When the lid of a musical box shuts, the stem of its figure bends forward. This lever must turn that small movement into a stop for the governor. Positions are from the lever's pivot axis, seen from the front.

- Pivot: a horizontal 2 mm pin through two lugs, whose outer faces are 8.2 and 25.3 mm to the right of the stem.
- Stem: upright, 3.95 mm thick, its axis 6 mm behind the pivot. About 7.5 mm above the pivot it moves forward an estimated 0.85 mm, inside an 8.5 mm hole.
- Governor: its axis is 31 mm below the pivot and 24 mm right of the stem. Two lugs circle it at 6.6 to 7.8 mm radius, their ends 2.8 mm in front of the pivot.
- Rest: a fixed face 3.8 mm in front of the pivot, at the governor.
- End of travel: a post 20.6 to 22.6 mm below the pivot, its face 1.5 mm in front.
- A light spring returns it. Stopping force: a few millinewtons.
- 50,000 a year, with no adjusting by hand.

The force is tiny, but the travel is short and has to be multiplied. I make the lever from 0.5 mm DC01 strip, stamped and folded in a progressive die and zinc plated.

Two ears fold down outside the lugs and ride on the pin. A finger folds back toward the stem and ends in a lip, bent so that a smooth knee faces the coils. It stays 0.25 mm off them while the figure turns.

The tail ends 24.1 mm below the pivot, and the stem pushes about 7.5 mm above it, so the tail moves 3.2 times as far. It rests 0.5 mm clear of the governor's lugs. Catching therefore takes 0.25 + 0.5 / 3.2 = 0.4 mm of stem travel, or about 0.55 mm with play on the pin. At the post, after 4.5 degrees, the tail is 1.4 mm into their path.

All these distances come from the die and the fixed rests, so nothing is bent to fit.

CAD program (CadQuery, mm):

```python
"""Stop lever, drawn lying on its back: x points up the stem, y to the left and z to the front.

The pivot's axis is at x = 35, z = -3.3, and the stem's at y = 0, z = -9.3.
"""

import math

import cadquery as cq

SHEET = 0.5
STEM_WIRE = 0.65
STEM_R = 1.65
AXIS = 11.5
SPUR_M = 0.3
DRUM_Z = 60
IDLER_Z = 40
PINION_Z = 8
WORM_M = 0.4
WHEEL_Z = 28
WORM_PITCH_R = 1
IDLER_Y = -SPUR_M * (DRUM_Z + PINION_Z) / 2
WHEEL_Y = IDLER_Y - SPUR_M * (IDLER_Z + PINION_Z) / 2
WORM = (4, WHEEL_Y - WORM_M * WHEEL_Z / 2 - WORM_PITCH_R)
LEVER_X = 35
LEVER_AXIS = 17.5
LEVER_Z = 20.8
LEVER_Y = (-25, -8.5)
LEVER_PIN = 2
FINGER_X, FINGER_W, FINGER_GAP, TAIL_X, TAIL_W = 41.5, 3.5, 0.25, WORM[0] + 6.9, 3


def polar(centre, radius, angle):
    a = math.radians(angle)
    return centre[0] + radius * math.cos(a), centre[1] + radius * math.sin(a)


def lever_finger(top, length):
    """Bent down from the plate's edge, with a lip turned out and 10 degrees up."""
    inner, outer = SHEET, 2 * SHEET
    root = (top, -SHEET)
    lip = (top + SHEET + outer, -SHEET - length)
    lip_inner, lip_outer = polar(lip, inner, 280), polar(lip, outer, 280)
    return (
        cq.Workplane("XZ")
        .moveTo(top, SHEET)
        .threePointArc(polar(root, outer, 45), polar(root, outer, 0))
        .lineTo(*polar(lip, inner, 180))
        .threePointArc(polar(lip, inner, 230), lip_inner)
        .lineTo(*polar(lip_inner, 1.5, 10))
        .lineTo(*polar(lip_outer, 1.5, 10))
        .lineTo(*lip_outer)
        .threePointArc(polar(lip, outer, 230), polar(lip, outer, 180))
        .lineTo(*polar(root, inner, 0))
        .threePointArc(polar(root, inner, 45), (top, 0))
        .close()
        .extrude(FINGER_W / 2, both=True)
    )


def lever_ear(y, side, drop):
    """Bent down from the plate's edge at y, towards side (-1 or 1), with the pin's hole."""
    root = (y, -SHEET)
    out, middle = (0, 45) if side > 0 else (180, 135)
    bend = (
        cq.Workplane("YZ", origin=(LEVER_X, 0, 0))
        .moveTo(y, SHEET)
        .threePointArc(polar(root, 2 * SHEET, middle), polar(root, 2 * SHEET, out))
        .lineTo(*polar(root, SHEET, out))
        .threePointArc(polar(root, SHEET, middle), (y, 0))
        .close()
        .extrude(2.5, both=True)
    )
    pin_z = -SHEET - drop
    ear = (
        cq.Workplane("XZ", origin=(LEVER_X, y + side * 1.5 * SHEET + SHEET / 2, 0))
        .moveTo(-2.5, -SHEET)
        .lineTo(-2.5, pin_z)
        .threePointArc((0, pin_z - 2.5), (2.5, pin_z))
        .lineTo(2.5, -SHEET)
        .close()
        .moveTo(0, pin_z)
        .circle(LEVER_PIN / 2 + 0.05)
        .extrude(SHEET)
    )
    return bend.union(ear)


def lever_sheet():
    """Rests on the fixed face, clear of the stem. The finger's lip reaches into the stem's hole, where the stem moves furthest; lifted, the tail drops 1.4 into the path of the governor's lugs, on to a post."""
    (near, far), top, half = LEVER_Y, FINGER_X - SHEET, FINGER_W / 2
    drop = LEVER_Z - SHEET - LEVER_AXIS
    plate = (
        cq.Workplane("XY")
        .polyline([(TAIL_X, near), (top - 2, near), (top, near + 4), (top, half), (top - 3, half), (top - 3, far), (27, far), (27, near + 5), (24, near + TAIL_W), (TAIL_X, near + TAIL_W)])
        .close()
        .extrude(SHEET)
    )
    finger = LEVER_Z - 3 * SHEET - FINGER_GAP - AXIS - STEM_R - STEM_WIRE / 2
    return (
        plate.union(lever_finger(top, finger))
        .union(lever_ear(near, -1, drop))
        .union(lever_ear(far, 1, drop))
    )


result = lever_sheet()
```
